While a user cuts gels over UV light, an acrylic face shield stands at the front of a drawer, held by this part. It must lean 30 degrees back over the drawer, lift out by hand and lock with two bought ball plungers, 5 mm across and 6 long. The datum is the middle of the top edge of the drawer's front, which is 300 mm wide. The shield is 4 mm thick, give or take 0.3. Its tongue is 222 mm wide, with 3.5 mm dimples at ±95 mm, 6 mm above its lower edge. M3 nuts wait behind the drawer's front at ±121 mm, 9 mm down. A reed switch 10 mm across stands 1.5 mm proud at the middle, also 9 mm down. The shut door is 29 mm ahead, and a rocker switch begins 29.5 mm below. Spills and ethanol run over it. 300 a year.

A slanted slot with locking balls needs solid material, so this is a milled bar of 6061, anodised black: 286 mm long, 18 deep and 18 high, with its top level with the drawer. That leaves 11 mm to the shut door.

The slot is tilted 30 degrees, 14 mm deep and 4.6 mm wide, so the thickest sheet still has 0.3 mm of play. It is 227 mm long with round ends, which leaves 222.4 mm straight for the tongue. A 45 degree lead-in, 7 mm wide at the top, guides the shield in.

The plungers sit in the slot's back wall, in 5 mm holes bored right through from the rear face, so they can be pressed in from there.

Spills would collect in the slot, so two 4 mm holes drain it downwards. The M3 screws pass outside the slot's ends, with their heads sunk 3.5 mm. A recess 11 mm wide and 2.5 deep clears the reed switch. The front corners are bevelled by 15 mm.

The model, in FreeCAD:

```python
"""Shield holder. The datum, the middle of the top edge of the drawer's front, is at (0, 0, TABLE); y runs back over the drawer and z up."""

import FreeCAD as App
import Part
from FreeCAD import Vector

M3_CLEAR = 3.4
TABLE = 115
HOLDER_X, HOLDER_D, HOLDER_H, HOLDER_BEVEL, TAB_X = 143, 18, 18, 15, 121
TAB_Z, HOLDER_CBORE_D, HOLDER_CBORE = TABLE - HOLDER_H / 2, 6, 3.5
LEAN = 30
SLOT_L = 227
SLOT_W = 4.6
SLOT_DEPTH = 14
SLOT_Y = -5
LEAD_IN_W = 7
DRAINS, DRAIN_D, DRAIN_DEPTH = [Vector(s * 70, -11, TABLE - HOLDER_H) for s in (-1, 1)], 4, 7
DETENT_X = 95
DETENT_D = 5
SENSOR_ROOM_D = 11
SENSOR_ROOM = 2.5
KEY_Y = 6
RIGHT = Vector(1, 0, 0)
FORE = Vector(0, -1, 0)
BACK = Vector(0, 1, 0)


def span(half, middle=0):
    return middle - half, middle + half


def slot_wire(centers, width, y, z):
    h, r = centers / 2, width / 2
    a, b = Vector(-h, y - r, z), Vector(h, y - r, z)
    c, d = Vector(h, y + r, z), Vector(-h, y + r, z)
    return Part.Wire([
        Part.LineSegment(a, b).toShape(),
        Part.Arc(b, Vector(h + r, y, z), c).toShape(),
        Part.LineSegment(c, d).toShape(),
        Part.Arc(d, Vector(-h - r, y, z), a).toShape(),
    ])


SLOT_PLANE = App.Placement(Vector(0, SLOT_Y, TABLE), App.Rotation(RIGHT, -LEAN))
DETENTS = [SLOT_PLANE.multVec(Vector(x, SLOT_W / 2, KEY_Y - SLOT_DEPTH)) for x in span(DETENT_X)]  # in the slot's back wall

nose, land = HOLDER_X - HOLDER_BEVEL, HOLDER_BEVEL - HOLDER_D
outline = [(-HOLDER_X, 0), (-HOLDER_X, land), (-nose, -HOLDER_D), (nose, -HOLDER_D), (HOLDER_X, land), (HOLDER_X, 0)]
points = [Vector(x, y, TABLE - HOLDER_H) for x, y in outline]
holder = Part.Face(Part.makePolygon(points + points[:1])).extrude(Vector(0, 0, HOLDER_H))

slot = Part.Face(slot_wire(SLOT_L - SLOT_W, SLOT_W, 0, -SLOT_DEPTH)).extrude(Vector(0, 0, 2 * SLOT_DEPTH))
holder = holder.cut(slot.transformed(SLOT_PLANE.toMatrix()))

lead_in = LEAD_IN_W / 2 - 0.5
holder = holder.cut(Part.makeLoft([
    slot_wire(SLOT_L - SLOT_W, LEAD_IN_W, SLOT_Y, TABLE),
    slot_wire(SLOT_L - SLOT_W, LEAD_IN_W - 2 * lead_in, SLOT_Y, TABLE - lead_in),
], True, True))

for point in DRAINS:
    holder = holder.cut(Part.makeCylinder(DRAIN_D / 2, DRAIN_DEPTH, point))

for point in DETENTS:
    holder = holder.cut(Part.makeCylinder(DETENT_D / 2, HOLDER_D, point, SLOT_PLANE.Rotation.multVec(BACK)))

for s in (-1, 1):
    point = Vector(s * TAB_X, -HOLDER_D, TAB_Z)
    holder = holder.cut(Part.makeCylinder(M3_CLEAR / 2, HOLDER_D + 1, point, BACK))
    holder = holder.cut(Part.makeCylinder(HOLDER_CBORE_D / 2, HOLDER_CBORE, point, BACK))

holder = holder.cut(Part.makeCylinder(SENSOR_ROOM_D / 2, SENSOR_ROOM, Vector(0, 0, TAB_Z), FORE))

result = holder.removeSplitter()
Part.show(result)
```
